Please design the landing leg for the high arms of a folding quadcopter. It also closes the underside of the motor seat. The arms are mirror images. x runs from the arm's hinge to the motor axis at 129; the ground is z 0; mm.

The arm's lower edge is at z 56. Its opening is a round of radius 12.7 about the motor, running into a channel about 8.8 wide; another cover closes that channel up to x 104.9. The underside of the motor seat is at z 65.9. Two bosses for 1.7 screws end at z 61.2, at (130, ±9.4), and are reached from below. Motor leads come down through the seat at x 120.4, within 2.5 of the centreline, and run toward the hinge. Three M2 screw heads, 4 across and 1.6 high, stand under the seat at (137, 0) and (125, ±6.9). A lamp board 10 wide hangs in slots 10.5 ahead of the motor axis, turned 16° from the arm; it reaches down to z 57.9, and the leg keeps it in. Its two leads run back toward the hinge, and from x 134 to 122 they lie within 3.2 of the centreline.

A hard landing puts 17 N on the foot, and the hinge has to carry the moment. Keep the leg light. Quantity: 100,000 a year.

A landing load bends the arm about its hinge, so the foot should stand nearer the hinge than the motor does. I rake the shank by 14°, which brings the foot in to about 114 mm: 17 N then makes 1.9 N m instead of 2.2.

The shank is a hollow ABS box, 14.4 x 10 mm at the top with 1.6 mm walls, under a plate that closes the seat. The mould opens along the rake, so the core comes straight out of the hollow.

Screws alone would put the landing load into their bosses. Two cheeks therefore run up inside and bear on the underside of the motor seat, 6.9 mm apart to let the lamp's leads pass. Each is ribbed to a screw cup. The screw wells follow the rake and are 0.9 mm longer than wide, so the screws still go in upright.

The model, in CadQuery:

```python
"""Leg, in its own frame: the origin lies at x 128, z 56 of the arm, and z runs up the shank, which is raked by 14 degrees."""

import math
import cadquery as cq

ARM_WALL = 1.6
DRAFT = 1
SLOPE = math.tan(math.radians(DRAFT))


class SMALL:  # thread-forming screw
    clear = 2.0
    well = 4.0


NECK = 6
SEAT_R, SEAT_RECESS, SEAT_FLOOR = 14.3, 2.5, 1.6
COVER_T = 1.4


class FRONT:
    reach = 129
    z0 = 56
    seat = (56, 70)
    step = (19, 22, 53.5)  # the underside drops between these two x to this z


SEAT_SCREW = (1, 9.4)  # from the motor's axis
LEG_CUP_TOP, CUP_FLOOR = 5.2, 1.1  # screw cups in legs, above their underside


class LEG_CHEEK:  # from the middle of the shank
    x = (-7, 5.2)
    y = (3.45, 5)


LEG_X, LEG_SIZE, LEG_RAKE = -1, (14.4, 10), 14


def oblong(width, height, r=0, at=(0, 0)):
    return [(at[0] + i * width / 2, at[1] + j * height / 2, r) for i, j in ((1, -1), (1, 1), (-1, 1), (-1, -1))]


def span(u0, u1, v0, v1, r=0):
    return oblong(u1 - u0, v1 - v0, r, ((u0 + u1) / 2, (v0 + v1) / 2))


def polar(r, angle, at=(0, 0)):
    return at[0] + r * math.cos(math.radians(angle)), at[1] + r * math.sin(math.radians(angle))


def outline(corners, z, grow=0):
    """A closed wire at height z through corners (x, y, radius), moved outward by grow."""
    points = [cq.Vector(x, y, 0) for x, y, _ in corners]
    hand = math.copysign(1, sum(a.cross(b).z for a, b in zip(points, points[1:] + points[:1])))
    lift = cq.Vector(0, 0, z)
    edges, ends = [], []
    for k, (corner, p) in enumerate(zip(corners, points)):
        into = (p - points[k - 1]).normalized()
        out = (points[(k + 1) % len(points)] - p).normalized()
        turn = math.atan2(into.cross(out).z, into.dot(out))
        p = p + (into + out).cross(cq.Vector(0, 0, hand)) * (grow / (1 + into.dot(out))) + lift
        r = max(corner[2] + grow * math.copysign(1, turn * hand), 0.2) if corner[2] else 0
        lead = r * math.tan(abs(turn) / 2)
        middle = p + (out - into).normalized() * (r / math.cos(turn / 2) - r) if r else p
        ends.append((p - into * lead, middle, p + out * lead))
    for (start, middle, end), (following, *_) in zip(ends, ends[1:] + ends[:1]):
        if (end - start).Length > 1e-5:
            edges.append(cq.Edge.makeThreePointArc(start, middle, end))
        if (following - end).Length > 1e-5:
            edges.append(cq.Edge.makeLine(end, following))
    return cq.Wire.assembleEdges(edges)


def prism(corners, start, end, draft=DRAFT, grow=0):
    """An outline drawn from start to end along z. It has its size at start and narrows by the draft."""
    loss = abs(end - start) * math.tan(math.radians(draft))
    return cq.Workplane(obj=cq.Solid.makeLoft([outline(corners, start, grow), outline(corners, end, grow - loss)], True))


def below(arm, rise=0):
    """All that lies under the arm's lower edge."""
    start, end, z = arm.step
    underside = [(-20, arm.z0), (start, arm.z0), (end, z), (arm.reach - 22, arm.seat[0]), (arm.reach + 30, arm.seat[0])]
    return (
        cq.Workplane("XZ")
        .polyline([*((x, z + rise) for x, z in underside), (arm.reach + 30, -20), (-20, -20)])
        .close()
        .extrude(40, both=True)
    )


def seat_plan(arm, inset, z0, z1):
    """Motor seat and the neck next to it, drafted upward; their sizes hold at the knuckle's underside."""
    flare = 125
    x, y = polar(SEAT_R, flare)
    half = [
        (arm.reach - 50, NECK, 0),
        (arm.reach + x - (y - NECK) / math.tan(math.radians(flare - 90)), NECK, 12),
        *((*polar(SEAT_R / math.cos(math.radians(flare / 4)), flare * k / 4, (arm.reach, 0)), SEAT_R) for k in (3, 1)),
    ]
    return prism([*half, *((x, -y, r) for x, y, r in reversed(half))], z0, z1, grow=(arm.z0 - z0) * SLOPE - inset)


def motor_z(arm):
    return arm.seat[1] - SEAT_RECESS


def seat_screws(arm):
    return [(arm.reach + SEAT_SCREW[0], side * SEAT_SCREW[1], arm.seat[0] + LEG_CUP_TOP) for side in (1, -1)]


def cover_plate(arm, x0):
    """The plate that closes the channel from x0 outward, flush with the arm's lower edge."""
    return (
        seat_plan(arm, ARM_WALL + 0.1, arm.seat[0] - 5, arm.z0 + 4)
        .intersect(below(arm, COVER_T + 0.05))
        .cut(below(arm, 0.05))
        .intersect(cq.Workplane(origin=(x0, 0, 0)).box(100, 400, 400, centered=(False, True, True)))
    )


LEG_SEAM = 24  # from the motor's axis
LEG_PLACE = cq.Location((FRONT.reach + LEG_X, 0, FRONT.z0), (0, 1, 0), LEG_RAKE)  # the leg's own z runs up its raked shank


def upright(body):
    """A body of the aircraft, in the leg's frame."""
    return cq.Workplane(obj=body.val().moved(LEG_PLACE.inverse))


def screw_seat(x, y, top):
    """Where a screw's head bears, in the leg's frame."""
    return cq.Vector(*(LEG_PLACE.inverse * cq.Location((x, y, top - CUP_FLOOR))).toTuple()[0])


def leg_shank(inset=0):
    length, width = LEG_SIZE
    corners = [(length / 2, -width / 2, 3), (length / 2, width / 2, 3), (3 - length / 2, width / 2, 1.6),
               (-length / 2, 2, 1.6), (-length / 2, -2, 1.6), (3 - length / 2, -width / 2, 1.6)]
    shank = prism(corners, 6 if inset else 4, -64, draft=0.6, grow=-inset)
    toe = FRONT.reach + LEG_X - FRONT.z0 * math.tan(math.radians(LEG_RAKE))
    side = [(toe - 12, 0, 0), (toe + 6.6, 0, 5), (*polar(70, 89 - LEG_RAKE, (toe + 6.6, 0)), 0), (toe - 12, 70, 0)]
    profile = (
        cq.Workplane(obj=outline(side, -10, -inset))
        .toPending()
        .extrude(20)
        .rotate((0, 0, 0), (1, 0, 0), 90)
    )
    return shank.intersect(upright(profile))


def leg_level(low, high):
    """A level slice of the aircraft, in the leg's frame."""
    return upright(cq.Workplane(origin=(0, 0, low)).box(400, 400, high - low, centered=(True, True, False)))


def leg_well(x, y, top, wall=0):
    """A screw's well runs along the shank, and is drawn out so that the screw still goes in upright; with a wall, its cup."""
    seat = screw_seat(x, y, top)
    d, longer = SMALL.well - 0.3, 0.9
    return prism(oblong(d + longer, d, d / 2 - 0.1, (seat.x + longer / 2, y)), seat.z + 3, seat.z - 7, draft=-0.6, grow=wall)


z = FRONT.z0
leg = (
    leg_shank()
    .intersect(leg_level(-5, z + 0.6))
    .union(upright(cover_plate(FRONT, FRONT.reach - LEG_SEAM)))
    .cut(leg_shank(ARM_WALL))
)

# Two cheeks bear on the motor's seat, each ribbed to the cup of a screw
for x, y, top in seat_screws(FRONT):
    seat, side = screw_seat(x, y, top), math.copysign(1, y)
    cheek = prism(span(*LEG_CHEEK.x, *sorted(side * v for v in LEG_CHEEK.y)), -3, 13, draft=0.6)
    rib = prism(oblong(3.6, 4, 0, (seat.x + 0.45, side * (LEG_CHEEK.y[1] + 1.4))), -3, 8, draft=0.6)
    hole = (
        cq.Workplane(origin=(seat.x - 0.15, seat.y, seat.z - 1))
        .circle((SMALL.clear + 0.2) / 2)
        .extrude(5)
    )
    leg = (
        leg.union(cheek.intersect(leg_level(z + 0.6, motor_z(FRONT) - SEAT_FLOOR)))
        .union(rib.intersect(leg_level(z + 0.6, top - 0.2)))
        .union(leg_well(x, y, top, 0.9).intersect(leg_level(z + 0.6, top)))
        .cut(leg_well(x, y, top).intersect(leg_level(0, top - CUP_FLOOR)))
        .cut(hole)
    )

result = leg
```
